At the right end of a 150 kg laser gantry, one plate joins three beams to two rail blocks and carries the drive. From the pinion's axis (forward, up, mm):
- Inner side: rail blocks at (−140, 63.5) and (185, 63.5), M5 on 36 × 32. An 80 mm square beam at (170, 208.5), M8 on 56 × 56, 6 mm dowels at ±33. Beams 120 × 40 at (−155, 188.5) and (55, 188.5), M8 at ±45, dowels at ±52, 12 below centre. Buffer strikers at (−200, −16.5) and (245, −16.5), M5 at ±10 vertically.
- Outer side, all flat-seated: reducer, M8 at (±58, −19) and (±58, 42), with a 33 mm pinion passing through. Cover, M6 at −200 and 245, heights 11.5 and 143.5. Motor bracket, M6 at (−15, 186.5) and (225, 186.5). Switch, M12 × 1, at (−170, −16.5).

Room: −225 to 270, and 51 down. Loads: 425 N drive, 1.7 kN at a striker. 150 yearly.

Every neighbour bolts to one of two faces, so a flat plate does the job. I use 15 mm 6061-T6, cut by laser to 475 × 290 mm. Its holes are drilled, reamed and tapped in a jig, so beams and rail blocks keep their positions from one gantry to the next.

The thickness comes from the screws. Cover and motor bracket lie flat outside, so the heads of the inner side's screws must sink. An M8 head is 8 mm high. A 9 mm counterbore hides it and leaves 6 mm to clamp. The M5 screws keep 5 mm.

Dowel holes are 5.98 mm, a press fit. The pins, not the clearance of the 9 mm screw holes, then hold the gantry square when a buffer is hit.

The pinion passes through a 40 mm hole, 3.5 mm clear all round, so the reducer fits and comes off as a unit. Its screws, the cover's and the bracket's go into threads in the plate, and so does the switch.

CAD program (build123d, mm):

```python
"""Right end plate.

x runs forward and z up from the machine's datum, which puts the pinion's axis at x 1200, z 706.5; y runs outward from the plate's inner face.
"""

from build123d import *

CLEAR = {3: 3.4, 4: 4.5, 5: 5.5, 6: 6.6, 8: 9}
RAIL_Z = 770
RAILS = {  # rail width, height, hole, counterbore and its depth; block height, width, length, hole pitches, thread and its depth
    20: (20, 17.5, 6, 9.5, 8.5, 30, 44, 77.5, 36, 32, 5, 6),
    15: (15, 15, 4.5, 7.5, 5.3, 28, 34, 61.4, 26, 26, 4, 5),
}
PINION_X, PINION_Z = 1200, 706.5
END_X, END_Z, END_PLATE = (985, 1460), (665, 955), 15
BLOCK_GRIP = 5
BLOCK_X = (1060, 1385)
LUG_Z = 690
STRIKER, STRIKER_HOLES = (30, 25, 40), ((0, -10), (0, 10))
STRIKER_X = (END_X[0] + STRIKER[0] / 2, END_X[1] - STRIKER[0] / 2)
SENSOR_X = 1030
REDUCER_BOLTS = [(x, z) for x in (-58, 58) for z in (-19, 42)]
BEAM_X = 1370
BEAM_Z = 915
BEAM_PORT = 28
JOIST_X = (1045, 1255)
JOIST_Z = 895
JOIST_PORT = 45
BEAM_PINS, JOIST_PINS = ((-33, 0), (33, 0)), ((-52, -12), (52, -12))
PIN_SEAT = 5.98
BOX_SCREWS = [(x, z) for x in (1000, 1445) for z in (718, 850)]
BRACKET_SCREWS, DRIVE_SCREWS = ([(x, 893) for x in row] for row in ((1045, 1185, 1418, 1448), (1185, 1425)))
PULLEY_X = 1336
IDLER_SCREWS = [(PULLEY_X + x, 872) for x in (-18, 18)]
CUT = Mode.SUBTRACT
UP = (0, 0, 1)
AHEAD = (1, 0, 0)
TO_RIGHT = (0, 1, 0)


def across(axis, at):
    return {"X": Plane.YZ.offset(at), "Y": Plane.XZ.offset(-at), "Z": Plane.XY.offset(at)}[axis]


def pull(sketch, axis, a, b, mode):
    extrude(sketch.sketch, amount=b - a, dir={"X": AHEAD, "Y": TO_RIGHT, "Z": UP}[axis], mode=mode)


def slab(axis, a, b, corners, mode=Mode.ADD):
    """An outline extruded from a to b; a corner's third number is its radius."""
    with BuildSketch(across(axis, a)) as outline:
        Polygon(*[c[:2] for c in corners], align=None)
        for c in corners:
            if c[2:] and c[2]:
                fillet(outline.vertices().sort_by_distance((*c[:2], 0))[0], c[2])
    pull(outline, axis, a, b, mode)


def rect(u0, u1, v0, v1, r=0):
    return [(u0, v0, r), (u1, v0, r), (u1, v1, r), (u0, v1, r)]


def centred(w, h, r=0, at=(0, 0)):
    return rect(at[0] - w / 2, at[0] + w / 2, at[1] - h / 2, at[1] + h / 2, r)


def grid(w, h, at=(0, 0)):
    return [c[:2] for c in centred(w, h, at=at)]


def rods(axis, a, b, d, spots=((0, 0),), mode=Mode.ADD):
    with BuildSketch(across(axis, a)) as circles:
        with Locations(*spots):
            Circle(d / 2)
    pull(circles, axis, a, b, mode)


def holes(axis, a, b, d, spots=((0, 0),)):
    rods(axis, a, b, d, spots, CUT)


BEAM_SCREWS = grid(2 * BEAM_PORT, 2 * BEAM_PORT, (BEAM_X, BEAM_Z)) + [(x + e, JOIST_Z) for x in JOIST_X for e in (-JOIST_PORT, JOIST_PORT)]
BEAM_DOWELS = [(BEAM_X + u, BEAM_Z + v) for u, v in BEAM_PINS] + [(x + u, JOIST_Z + v) for x in JOIST_X for u, v in JOIST_PINS]
STRIKER_SCREWS = [(x + u, LUG_Z + v) for x in STRIKER_X for u, v in STRIKER_HOLES]
BLOCK_SCREWS = [spot for x in BLOCK_X for spot in grid(*RAILS[20][8:10], (x, RAIL_Z))]
side = 1

out = side * END_PLATE
with BuildPart() as part:
    slab("Y", 0, out, rect(*END_X, *END_Z, 6))
    holes("Y", 0, out, 40, [(PINION_X, PINION_Z)])
    holes("Y", 0, out, CLEAR[5], BLOCK_SCREWS + STRIKER_SCREWS)
    holes("Y", side * BLOCK_GRIP, out, 9.5, BLOCK_SCREWS + STRIKER_SCREWS)
    holes("Y", 0, out, CLEAR[8], BEAM_SCREWS)
    holes("Y", side * 6, out, 14, BEAM_SCREWS)
    holes("Y", 0, out, 8, [(PINION_X + x, PINION_Z + z) for x, z in REDUCER_BOLTS])
    holes("Y", 0, out, PIN_SEAT, BEAM_DOWELS)
    holes("Y", 0, out, 6, BOX_SCREWS + (DRIVE_SCREWS if side > 0 else BRACKET_SCREWS + IDLER_SCREWS))
    holes("Y", 0, out, 12, [(SENSOR_X, LUG_Z)])  # M12 x 1

result = part.part
```
